Two swinging propeller blades are pinned to a hub, and this part holds the upper ends of their pins.

- It rests on the hub's 28 mm round boss, 13.5 mm above the hub's underside.
- Four M3 screws on a 20 mm circle pass through it and the hub into the motor. They stand at 45° to the line of the blade pins.
- The pins are shoulder screws, 27 mm to each side of the centre. The shoulder is 6 mm thick and ends 16 mm above the hub's underside, where a washer and lock nut tighten against it.
- Each blade pulls outward with 2.1 kN at full speed, centred 9.1 mm above the hub's underside. The hub's own 4 mm wing holds the pin's lower end.
- The blades must still swing freely.
- Wet with spray; 900 a year.

Without an upper support, the 4 mm wing below would bend under 2.1 kN × 7.1 mm = 15 N m, about 470 MPa beside its pin hole. This plate turns that moment into a straight pull and takes about 1.17 kN of it.

It is 2.5 mm thick, which brings its top level with the end of the 16 mm shoulder. The nut then locks on the shoulder and leaves the blade free. The pin bears on the hole with 1,170 / (6 × 2.5) = 78 MPa, well within 7075.

The outline is a 28 mm disc over the boss with an 18 mm wide wing to each pin, rounded at the ends. Beside the hole 12 mm of width remains, at 39 MPa. Inner corners have a 5.5 mm radius.

A flat piece like this is quickest cut by laser, but that leaves fine cracks in the edge of 7075, and the blades' repeated pull would make them grow. So the outline and the holes are milled; the 5.5 mm corners let a 10 mm cutter through. The two pin holes are left at 5.8 mm and then reamed in a jig to 6 mm, since a loose pin would let the blades shift and upset the balance.

CAD program (CadQuery, mm):

```python
"""Propeller cap. Its z starts at its own underside, 13.5 mm above the hub's; the blade pins lie along x."""

import math
import cadquery as cq

CLEAR = {2: 2.4, 3: 3.4, 4: 4.5}
CORNER_R = 5.5  # inside corners of the milled fittings
HUB_PCD = 20
HUB_D = 28
WING_W = 18
HUB_CAP_T = 2.5
BLADE_AT = 27
BLADE_PIN = 6


def polar(r, angle):
    return r * math.cos(math.radians(angle)), r * math.sin(math.radians(angle))


HUB_HOLES = [polar(HUB_PCD / 2, a) for a in range(45, 360, 90)]

wings = cq.Workplane("XY").slot2D(2 * BLADE_AT + WING_W, WING_W).extrude(HUB_CAP_T)

cap = (
    cq.Workplane("XY")
    .circle(HUB_D / 2)
    .extrude(HUB_CAP_T)
    .union(wings)
    .edges("|Z")
    .filter(lambda e: abs(e.Center().x) < HUB_D / 2)
    .fillet(CORNER_R)
    .faces(">Z")
    .workplane(origin=(0, 0, 0))
    .pushPoints(HUB_HOLES)
    .hole(CLEAR[3])
    .faces(">Z")
    .workplane(origin=(0, 0, 0))
    .pushPoints([(-BLADE_AT, 0), (BLADE_AT, 0)])
    .hole(BLADE_PIN)
)

result = cap
```
